Please design the round tray that holds carbide inserts in a CVD coating furnace. We need 1,200 a year from our three-axis mills.

Everything is centred on one vertical axis. A 41 mm gas pipe passes through. A loose collar, up to 59 mm outside, sits on top round the pipe. A spacer wall, 283 mm inside and 300 mm outside, stands on the rim and must be centred; an equal wall supports the tray from below. The tray should be the same 300 mm across.

Square inserts of 12 to 19 mm lie on it, up to 30 N in all, with their undersides exposed to gas. At least 15% of the area must be open from below, and gas must escape under the upper wall. The stack above puts 1.1 kN on the rim.

It sees 1,000 °C in hydrogen and chlorides, and up to 1,550 °C in vacuum. One person carries it full by two opposite edges, with jolts of 2 g. Limit: 650 g.

Heat, chlorides and the mass limit point to fine-grained isostatic graphite, milled dry from a sawn slice. It comes to 580 g. It is supplied bare, ready for coating. In sintering, at up to 1,550 °C, carbide would stick to bare graphite, so the user first brushes the flanks with a barrier wash made for sintering carbide on graphite, dries it, and renews it where it wears off.

Inserts bridge the channels between 13 ribs with 45° flanks and touch only along two lower edges. The 11.1 mm floor is just narrower than the smallest insert, and the 22.4 mm pitch leaves 3.4 mm between the largest. Through the floor go 386 slots, 11 by 3 mm, opening 17% of the disc.

Across the ribs only the 4 mm web resists bending. A 5 mm web would bring the tray to 683 g. Held at the sides, the jolt comes close to the material's strength and needs a test; a 4.5 mm web, at 631 g, is the fallback.

The bore is 44 mm, for 1.5 mm of play round the pipe. Ribs are cut to the floor within 60 mm for the collar. Outside 282 mm they are cut to pads 3 mm above the floor, so the shoulders centre the wall and gas escapes between the pads.

The part in CadQuery (millimetres):

```python
"""Tray."""

from math import hypot, radians, tan
import cadquery as cq

TRAY_D = 300
WEB = 4  # alone bears the bending across the ribs when a full tray is carried; flat underneath
BORE_D = 44  # passes the furnace's gas pipe
EDGE_BREAK = 0.3  # under the rim and the bore
RIBS = 13
RIB_PITCH = 22.4
RIB_H = 5.5
FLANK_ANGLE = 45  # flanks are bare for coating; the user brushes on a barrier wash before sintering
CREST = 0.3  # land that keeps the ridge from chipping under the cutter
HUB_D = 60  # land for the centre collar, level with the channel floors
STEP_D = 282  # shoulder that centres the spacer wall
STEP_DEPTH = 2.5  # from the crests down to the pads that carry the wall
SLOT_L = 11
SLOT_W = 3
SLOT_PITCH = 13.6
ROW_SPACING = 5.2
RIM_MARGIN = 5  # unslotted band along the edge
HEIGHT = WEB + RIB_H
PAD_Z = HEIGHT - STEP_DEPTH
RIB_BASE = CREST + 2 * RIB_H / tan(radians(FLANK_ANGLE))
RIB_X = [(i - (RIBS - 1) / 2) * RIB_PITCH for i in range(RIBS)]
CHANNEL_X = [x + RIB_PITCH / 2 for x in RIB_X[:-1]]


def slot_centres():
    """Row by row: centres outside the hub land, ends inside the rim margin. Outer rows are half a pitch out of step."""
    centres = []
    count = int(TRAY_D / 2 / SLOT_PITCH)
    for middle in CHANNEL_X:
        for x in (middle - ROW_SPACING / 2, middle + ROW_SPACING / 2):
            stagger = 0.5 if abs(x) > abs(middle) else 0
            for i in range(-count, count + 1):
                y = (i + stagger) * SLOT_PITCH
                reach = hypot(x, abs(y) + (SLOT_L - SLOT_W) / 2) + SLOT_W / 2
                if hypot(x, y) > HUB_D / 2 and reach <= TRAY_D / 2 - RIM_MARGIN:
                    centres.append((x, y))
    return centres


# Web and ribs, trimmed to the disc
half_width = (TRAY_D + RIB_PITCH) / 2
profile = [(-half_width, 0), (-half_width, WEB)]
for x in RIB_X:
    profile += [
        (x - RIB_BASE / 2, WEB),
        (x - CREST / 2, HEIGHT),
        (x + CREST / 2, HEIGHT),
        (x + RIB_BASE / 2, WEB),
    ]
profile += [(half_width, WEB), (half_width, 0)]

disc = cq.Workplane("XY").circle(TRAY_D / 2).circle(BORE_D / 2).extrude(HEIGHT)
tray = (
    cq.Workplane("XZ")
    .polyline(profile)
    .close()
    .extrude(TRAY_D, both=True)
    .intersect(disc)
    .faces("<Z")
    .edges()
    .chamfer(EDGE_BREAK)
)

# Hub land
hub = cq.Workplane("XY").workplane(offset=WEB).circle(HUB_D / 2).extrude(RIB_H)
tray = tray.cut(hub)

# Rim step
step = (
    cq.Workplane("XY")
    .workplane(offset=PAD_Z)
    .circle(TRAY_D / 2)
    .circle(STEP_D / 2)
    .extrude(STEP_DEPTH)
)
tray = tray.cut(step)

# Gas slots
slots = (
    cq.Workplane("XY")
    .pushPoints(slot_centres())
    .slot2D(SLOT_L, SLOT_W, 90)
    .extrude(WEB)
)
result = tray.cut(slots)
```
